Background: a hand pump on a pallet truck is worked by a roller on the tiller, which presses this part down into an oil-filled barrel. A spring raises it again.

Heights are from the barrel's top face:
- Barrel: honed bore of 16 mm, open from the top to 130 mm down, with a wiper in its mouth. The chamber's floor lies 136 mm down.
- Roller: 26 mm across and 20 wide. It rests at 74 mm up and presses down by 51.4 mm. Its contact wanders from 4 mm on one side of the axis to 7.3 mm on the other.
- Spring cap: a loose ring of 16.5 mm bore whose top lies at 68 mm. This part must push it down.
- Oil pressure up to 12 MPa; spring force up to 1,250 N.
- The seal must stay in the bore throughout.
- 200 a year.

Pressure on 201 mm² gives 2.4 kN, and the spring adds to it at the head. The roller presses off centre, so the head is 24 across: its 23 mm flat still holds the contact at 7.3 mm. The head is 6 thick, and its underside pushes the spring cap.

The rod is 15.94 in the 16 bore and the whole part is 154 long. At full stroke its tip stands 4.6 mm above the chamber's floor. An O-ring groove, 11.9 across, sits 8 mm from the tip, so the seal is still 6.6 mm inside the barrel at the bottom. A 2.5 mm cord is squeezed by 18% there. The tip is tapered over 2 mm to enter the bore.

C45 is turned, hardened for the roller's contact, ground to size and hard chromed, because the rod slides through bore and wiper at every stroke.

The model, in FreeCAD:

```python
"""Plunger. z points up, and the barrel's top face lies at z = 432 with the plunger at rest."""

import FreeCAD as App
import Part
from FreeCAD import Vector

PLAY = 0.06
PLUNGER_D = 16
PLUNGER_Z = (352, 506)
PLUNGER_SEAL_Z = 360


def turned(*profile):
    """Revolves a half section of (diameter, z) about z."""
    points = [Vector(d / 2, 0, z) for d, z in profile]
    section = Part.Face(Part.makePolygon(points + points[:1]))
    return section.revolve(Vector(0, 0, 0), Vector(0, 0, 1), 360)


def groove(d, root, z, width):
    return [(d, z), (root, z), (root, z + width), (d, z + width)]


(low, top), d = PLUNGER_Z, PLUNGER_D - PLAY
result = turned(
    (0, low),
    (d - 2, low),
    (d, low + 2),
    *groove(d, 11.9, PLUNGER_SEAL_Z - 1.7, 3.4),
    (d, top - 6),
    (24, top - 6),
    (24, top - 0.5),
    (23, top),
    (0, top),
)
Part.show(result)
```
